At the inboard end of a drone's wing, one rib closes the panel and ties skins, spar and torsion box together. The skins' inside follows a section of 468 mm chord, 14.2% thick with 3% camber. Taking x back from the leading edge and z up from the chord line, the main spar is a plate 15.9 mm thick at x = 135, from z = -14.9 to 42.5. Right behind it the box, 95.25 wide by 41.3 high, is centred at x = 190.7, z = 6.7; its end must stay open for a fuselage lug. Power leads pass as a bundle 29 mm wide and 10 mm high round x = 37, z = 6, and must not chafe. All joints are epoxy. The skins may bring 240 N m of twist. Two ribs per aircraft make 80 a year.

The rib passes twist from the skins to the box through its bonded edge. The section encloses about 21,300 mm², so 240 N m makes a shear flow of 5.6 N/mm. On a 4.76 mm edge that is 1.2 MPa in the epoxy, which is low. The joint round spar and box works harder: their outline encloses only about 4,850 mm², so the same twist makes 24.8 N/mm there, or 5.2 MPa. A structural epoxy holds some 20 MPa on well-prepared aluminium, so this joint holds too, but it is the one to prepare with care.

I cut it flat from 4.76 mm 7075 plate, with the outline 0.1 mm inside the skins for the glue. Spar and box share one opening. The spar's part has 0.8 mm of play in width for the plate's thickness tolerance, and epoxy fills it. A band of about 4 mm passes over and under the spar and keeps the rib in one piece for assembly.

The leads get a 44 × 20 mm slot with round ends, large enough for a rubber lining. Three more slots, one ahead of the spar and two behind the box, save weight and keep about 7 mm along the skins.

CAD program (CadQuery, mm):

```python
"""Root rib, lying flat. The leading edge is at x = 1120, y is the height over the chord line (the brief's z), and the thickness runs up from z = 0."""

import math
import cadquery as cq


def cos(degrees):
    return math.cos(math.radians(degrees))


BOND = 0.1
PLATE_5 = 4.76
PLATE_16 = 15.88
TAB_PLAY = 0.2
WING_S = 3095
WING_LE, WING_TE = (1120, 1172), (1588, 1468)
WING_THICK, WING_CAMBER, CAMBER_END = 0.142, 0.03, 0.75  # section
SKIN_S = 3.2
JOINT_S = 1850
SPAR_X = 1255
SPAR_T = PLATE_16
SPAR_BAND = 4.5
SPAR_PLAY = 0.8
BOX_W = 95.25
BOX_H = 41.275
BOX_R = 3
BOX_Z = 6.7
BOX_X = SPAR_X + SPAR_T / 2 + BOND + BOX_W / 2
ROOT_LOOM_X, ROOT_LOOM_Z, ROOT_LOOM_W, ROOT_LOOM_H = 1156, 6, 44, 20  # slot for the power leads: its middle, length and height


def steps(a, b, count):
    return [a + (b - a) * k / count for k in range(count + 1)]


CHORDWISE = [(1 - cos(a)) / (1 - cos(140)) for a in steps(0, 140, 20)]


def foil_height(t, face, thick, camber):
    """Height over the chord of the upper (1) or lower (-1) face at the fraction t: NACA four-digit thickness on a forward camber."""
    u = min(t / CAMBER_END, 1)
    return 6.75 * camber * u * (1 - u) ** 2 + face * 5 * thick * (0.2969 * max(t, 0) ** 0.5 - 0.126 * t - 0.3516 * t ** 2 + 0.2843 * t ** 3 - 0.1036 * t ** 4)


class Foil:
    def __init__(self, le, te, thick, camber):
        self.le, self.te, self.thick, self.camber = le, te, thick, camber

    def height(self, x, face):
        return (self.te - self.le) * foil_height((x - self.le) / (self.te - self.le), face, self.thick, self.camber)

    def face(self, face, grow=0.0):
        """Points (x, z) of one face from nose to tail, grown outward; a shrunk face stops short of the trailing edge."""
        points = [(self.le - grow, 0)]
        for t in CHORDWISE[1:]:
            x = self.le + t * (self.te - self.le)
            slope = (self.height(x + 0.001, face) - self.height(x - 0.001, face)) / 0.002
            lean = face * grow / math.hypot(1, slope)
            points.append((x - slope * lean, self.height(x, face) + lean))
        return points if grow >= 0 else points[:1] + [p for p in points[1:] if face * p[1] > 1 or p[0] < (self.le + self.te) / 2]

    def blank(self):
        """A rib's outline, a bond line inside the skins."""
        upper, lower = self.face(1, -BOND), self.face(-1, -BOND)
        return (
            cq.Workplane("XY")
            .spline(upper, parameters=list(range(len(upper))))
            .lineTo(*lower[-1])
            .spline(lower[::-1], parameters=list(range(len(lower))))
            .close()
        )


def wing_foil(s):
    f = s / WING_S
    return Foil(WING_LE[0] + f * (WING_LE[1] - WING_LE[0]), WING_TE[0] + f * (WING_TE[1] - WING_TE[0]), WING_THICK, WING_CAMBER)


def spar_edges(s):
    """Bottom and top of the main spar."""
    ends = [[wing_foil(end).height(SPAR_X, face) - face * SPAR_BAND for face in (-1, 1)] for end in (0, JOINT_S)]
    return [a + (b - a) * max(s, 0) / JOINT_S for a, b in zip(*ends)]


def cut_window(rib, foil, start, end, band):
    """Cuts a lightening slot that keeps a band along both skins."""
    low, high = max(foil.height(x, -1) for x in (start + 6, end - 6)) + band, min(foil.height(x, 1) for x in (start + 6, end - 6)) - band
    return rib.moveTo((start + end) / 2, (low + high) / 2).slot2D(end - start, round(high - low)).cutBlind(thickness)


s, thickness = SKIN_S + 1, PLATE_5  # station and thickness
foil = wing_foil(s + thickness)
low, high = spar_edges(s)

box_slot = (
    cq.Workplane("XY")
    .box(BOX_W + 2 * BOX_R + SPAR_PLAY, BOX_H + TAB_PLAY, thickness, centered=(True, True, False))
    .edges("|Z")
    .fillet(BOX_R)
    .translate((BOX_X - BOX_R, BOX_Z, 0))
)

rib = (
    foil.blank()
    .extrude(thickness)
    .moveTo(SPAR_X, (low + high) / 2)
    .rect(SPAR_T + SPAR_PLAY, high - low + TAB_PLAY)
    .cutBlind(thickness)
    .cut(box_slot)
    .moveTo(ROOT_LOOM_X, ROOT_LOOM_Z)
    .slot2D(ROOT_LOOM_W, ROOT_LOOM_H)
    .cutBlind(thickness)
)
for start, end in ((1186, 1238), (1368, 1428), (1438, 1494)):
    rib = cut_window(rib, foil, start, end, 7)

result = rib
```
